- Carries a chain-tensioning sprocket at a fixed distance from the side wall of a roll former.
- All distances are from the wall's outer face. The wall is 20 mm thick, with an upright slot 25 mm wide and 47 mm long. The stand is clamped anywhere along it.
- The sprocket comes with an M24 bolt, which passes through bearing, stand and slot. Its nut is tightened to 650 N m behind the wall.
- The bearing's inner ring, 36 mm outside, must start at 66.3 mm. Everything round that ring turns.
- The chain's middle runs at 79 mm. In reverse at full motor torque, each run pulls 8.7 kN and is bent by 35 degrees, so the sprocket is pushed along the slot with 10 kN.
- Room round the bolt: 50 mm radius up to 60 mm out, 38 mm beyond.
- Dusty sheds, 5 to 40 °C.
- 320 a year.

The stand must hold 10 kN at 79 mm from the wall, about 790 N m, and still slide when its nut is loose. So it is a plain turned post, clamped by the sprocket's own bolt.

At 650 N m the bolt pulls about 650 / (0.2 x 0.024) = 135 kN. The 88 mm foot bridges the slot and spreads this over some 5,000 mm², or 27 MPa. The chain's moment changes the pressure at the foot's edge by about 14 MPa, so the foot stays seated.

The post is 56 mm thick. Over its last 4 mm it tapers to 36 mm, so that it touches only the bearing's inner ring and clears the turning parts. On that small face the clamping stress is 135 kN / 527 mm² = 256 MPa. Mild steel S235 would yield there, so the stand is C45.

The 25 mm bore clears the M24 bolt. A 2.5 mm fillet joins post and foot, and the surface is blackened.

The model, in build123d:

```python
"""Long idler stand."""

from build123d import *

BED_W = 520
BEAM_W = 110
BEAM_X = (BED_W - BEAM_W) / 2
WALL_T = 20
WALL_OUT = BEAM_X + WALL_T / 2
LEAD_IN = 1
LOOP_X = (-252, -294)
RING_FILLET = 2.5
IDLER_BEARING = (36, 62, 25.4)
IDLER_STAND_D = 56
IDLER_FOOT = (88, 14)
IDLER_NOSE = 4
IDLER_SLOT = 25


def outline(points, plane=Plane.XY):
    """A closed sketch; a third number rounds that corner."""
    with BuildSketch(plane) as sketch:
        with BuildLine():
            Polyline(*[p[:2] for p in points], close=True)
        make_face()
        for u, v, radius in (p for p in points if len(p) == 3):
            fillet(sketch.vertices().sort_by_distance((u, v, 0))[0], radius)
    return sketch.sketch


def turn(points, mode=Mode.ADD):
    """A body of revolution about z, from diameters and heights."""
    revolve(outline([(d / 2, *rest) for d, *rest in points], Plane.XZ), Axis.Z, mode=mode)


def idler_stand_length(chain_x):
    return -chain_x - WALL_OUT - IDLER_BEARING[2] / 2


chain_x = LOOP_X[1]

(foot_d, foot_t), nose_d, top = IDLER_FOOT, IDLER_BEARING[0], idler_stand_length(chain_x)
with BuildPart() as stand:
    turn([(IDLER_SLOT, 0), (foot_d, 0), (foot_d, foot_t - LEAD_IN), (foot_d - 2 * LEAD_IN, foot_t), (IDLER_STAND_D, foot_t, RING_FILLET),
          (IDLER_STAND_D, top - IDLER_NOSE), (nose_d, top), (IDLER_SLOT, top)])

result = stand.part
```
